The iron bed of a dicing saw floats on four rubber mounts, and beside each mount a snubber has to limit its movement to 1.5 mm up, down and sideways, and lock it for transport. It screws into an M10 hole in the bed's underside, threaded 17 mm deep; 40 mm below that face lies a fixed steel seat, 10 mm thick with a 15 mm hole, and a 16 mm high M12 flange lock nut goes on from beneath. The mount is 75 mm across with its axis 53.3 mm away, its stiffness is 600 N/mm, so drawing the bed down onto the seat takes 900 N at each snubber, and 480 are needed a year.

One turned post can stop the bed in every direction. Its 22 mm body is 38.5 mm long, so its shoulder hangs 1.5 mm above the seat and stops the bed going down. The 12 mm shank has 1.5 mm all round in the 15 mm hole, and the nut below stops the bed going up.

The shank is 32 mm long. Gap, seat, gap and nut take 29, and the last 3 show that the nut is fully on. Its thread starts 8 mm below the shoulder, inside the seat's thickness, so for transport the nut can clamp the seat hard against the shoulder.

The weakest place is the 7.7 mm neck behind the M10 thread: 900 N on 47 mm² is 19 N/mm². C45 leaves plenty for upward jolts on the road. Sideways ones also bend the neck, and that is still to be tested.

The body clears the mount by 4.8 mm, too little for a spanner. A 6.5 mm cross hole takes a tommy bar instead.

The part in FreeCAD (millimetres):

```python
"""Snubber."""

import FreeCAD as App
import Part
from FreeCAD import Vector

MOUNT_H = 38.5
SNUB_D = 22
SNUB_STUD = 15
SNUB_SHANK = 32


def turned(profile):
    """A profile of (diameter, z) revolved about z."""
    points = [Vector(d / 2, 0, z) for d, z in profile]
    section = Part.Face(Part.makePolygon(points + points[:1]))
    return section.revolve(Vector(0, 0, 0), Vector(0, 0, 1), 360)


tip = -MOUNT_H - SNUB_SHANK
post = turned([(0, tip), (10, tip), (12, tip + 1), (12, -MOUNT_H), (SNUB_D, -MOUNT_H), (SNUB_D, 0), (7.7, 0), (7.7, 3), (10, 3), (10, SNUB_STUD - 1), (8, SNUB_STUD), (0, SNUB_STUD)])
bore = Part.makeCylinder(6.5 / 2, 2 * SNUB_D, Vector(-SNUB_D, 0, -MOUNT_H / 2), Vector(1, 0, 0))  # for a tommy bar

result = post.cut(bore)
Part.show(result)
```
